At one end of a robot's beam, a toothed belt links a motor to a ball screw turning at up to 3,000 rpm. Fingers must be kept out, yet a technician must be able to turn the screw by hand with the guard in place.

Distances run from the screw's axis toward the motor, along the middle line of the mounting plate; mm.
- The plate is 62 wide, from -26 to 120, with corners of 3 radius. Its M3 threads, 3 deep, lie at 41 and 114.
- The motor's axis is at 79.4, adjustable by 1.5. Its pulley has flanges of 32 diameter.
- The screw's end has a screwdriver slot and stands 23.5 above the plate, as does its pulley.
- At 41, the belt's two runs leave 21 between them.
- Small mould tools are affordable at 600 a year.

A deep, closed shell with tubes inside is a natural moulding, so I make it in ABS with 2 mm walls and 1° of draft. It covers the whole plate, 62 x 146 mm. At 29 mm tall it leaves 3.5 mm between the screw's end and the inside of the roof.

Both fixing screws sit at the bottom of tubes that reach down to the plate. They clamp a 2 mm floor there, so short screws do and the roof isn't pulled in. The tubes are 9.4 mm across at the foot and widen slightly upward; the one at 41 mm stands between the belt's runs with about 5.5 mm to either side. The other lies beyond the motor's pulley.

A 7.5 mm hole over the screw's axis admits a screwdriver but not a whole finger. A fingertip can still dip into it, and ISO 13857 asks for 5 mm behind a round hole of up to 8 mm. A cover 27 mm tall would clear the turning screw's end, but leave it only 3.5 mm below the outer face; at 29 mm it lies 5.5 mm below. The hole isn't a full 8 mm because its draft widens it by 0.2 mm toward the outer face, and above 8 mm the distance asked for jumps to 20 mm. Outer edges are rounded to 3 mm and inner ones to 1 mm, which keeps the wall even round the corners. Both tubes end only 0.2 mm up inside the roof. At 1 mm, the one at 114 mm would break out through the rounded edge above the end wall, as a step of 0.4 mm.

The model, in CadQuery:

```python
"""Y belt cover. It stands on the plate at z = 0; the screw's axis is at y = 30, and the motor lies toward -y."""

import cadquery as cq

DRAFT = 1
WALL_HALF = 31
SCREW_HEIGHT = 30
COVER_TOP = 56
CAP_WALL = 2
CAP_RADIUS = 3
BELT_CAP = 29  # keeps the screw's end 5.5 below the outer face
HAND_HOLE = 7.5  # stays under 8 at the outer face, draft included
Y_BOX_BACK = -90
Y_CAP_SCREWS = (-11, -84)


def cap_body(half, span, height, wall=0):
    """A cap's outside, or with a wall the room in it."""
    return (
        cq.Workplane("XY", origin=(0, sum(span) / 2, 0))
        .rect(2 * (half - wall), span[1] - span[0] - 2 * wall)
        .extrude(height - wall, taper=DRAFT)
        .edges("not <Z")
        .fillet(CAP_RADIUS - wall)
    )


def cap(half, span, height, screws, hand_hole):
    shell = cap_body(half, span, height).cut(cap_body(half, span, height, CAP_WALL))
    posts = (
        cq.Workplane("XY")
        .pushPoints(screws)
        .circle(4.7)
        .extrude(height - CAP_WALL + 0.2, taper=-DRAFT)  # just into the roof, clear of the rounded edge
    )
    return (
        shell.union(posts)
        .copyWorkplane(cq.Workplane("XY", origin=(0, 0, CAP_WALL)))
        .pushPoints(screws)
        .circle(3.1)
        .cutBlind(height, taper=-DRAFT)
        .copyWorkplane(cq.Workplane("XY"))
        .pushPoints(screws)
        .circle(3.8 / 2)
        .cutBlind(CAP_WALL)
        .copyWorkplane(cq.Workplane("XY", origin=(0, 0, height - CAP_WALL)))
        .pushPoints([(0, hand_hole)])
        .circle(HAND_HOLE / 2)
        .cutBlind(CAP_WALL, taper=-3)
    )


Y_BELT_COVER = (WALL_HALF, (Y_BOX_BACK, COVER_TOP), BELT_CAP)

result = cap(*Y_BELT_COVER, [(0, z) for z in Y_CAP_SCREWS], SCREW_HEIGHT)
```
